Ten of these a year, one per inspection cell, fix the position of a plastic module that is loaded by hand all day. The pin stands in a 12 mm reamed hole through a 15 mm plate. From the plate's underside, the module's base rests at 35 mm, and its locating hole is 8 mm across and 14 deep. A second pin stops the module from turning. Guides bring the module within 1 mm of its place, but it may arrive or leave tilted and must not jam. The module weighs 1.1 kg, but the nest is laid out for a payload of 5 kg, braked at 3 m/s², so allow 15 N sideways.

Jamming is the main risk, so the pin locates on a very short land: 7.96 mm across and only 0.8 long, starting 2 mm inside the module's hole. Below it the pin is necked to 7 mm, which lets a tilted module swing free. Above it a cone runs to a 4 mm point. That finds the hole from up to 2 mm off, twice what the guides leave.

The shank is 12.035 mm for a press fit, and a 16 mm collar seats on the plate and sets the height. Overall length is 44 mm, so the point ends 5 mm short of the hole's bottom. With 15 N on the land, the neck sees about 2 MPa.

Wear matters more than strength. I turn the pin from O1 tool steel, harden the tip and grind it.

CAD program (CadQuery, mm):

```python
"""Locating pin."""

import cadquery as cq

NEST_PLATE = (300, 200, 15)
LOCATOR_D, LOCATOR_TIP_D, LOCATOR_BODY, LOCATOR_L, LOCATOR_COLLAR = 12, 8, 33, 44, 16
LOCATOR_NECK_D, LOCATOR_NECK, LOCATOR_LAND, LOCATOR_POINT_D = 7, 4, 0.8, 4  # a tilted part cannot wedge on so short a land
PRESS = 0.035
SLIP = 0.04


def locator_outline():
    shank, collar, tip, seat = (LOCATOR_D + PRESS) / 2, LOCATOR_COLLAR / 2, (LOCATOR_TIP_D - SLIP) / 2, NEST_PLATE[2]
    land, neck = LOCATOR_BODY + LOCATOR_NECK, LOCATOR_NECK_D / 2
    head = [(LOCATOR_POINT_D / 2, LOCATOR_L), (tip, land + LOCATOR_LAND), (tip, land), (neck, land), (neck, LOCATOR_BODY)]
    return [*head, (tip + 1, LOCATOR_BODY), (collar, LOCATOR_BODY - 2), (collar, seat), (shank, seat), (shank, 2), (shank - 0.5, 0)]


pin = (
    cq.Workplane("XZ")
    .polyline([(0, LOCATOR_L), *locator_outline(), (0, 0)])
    .close()
    .revolve(360, (0, 0), (0, 1))
)

result = pin
```
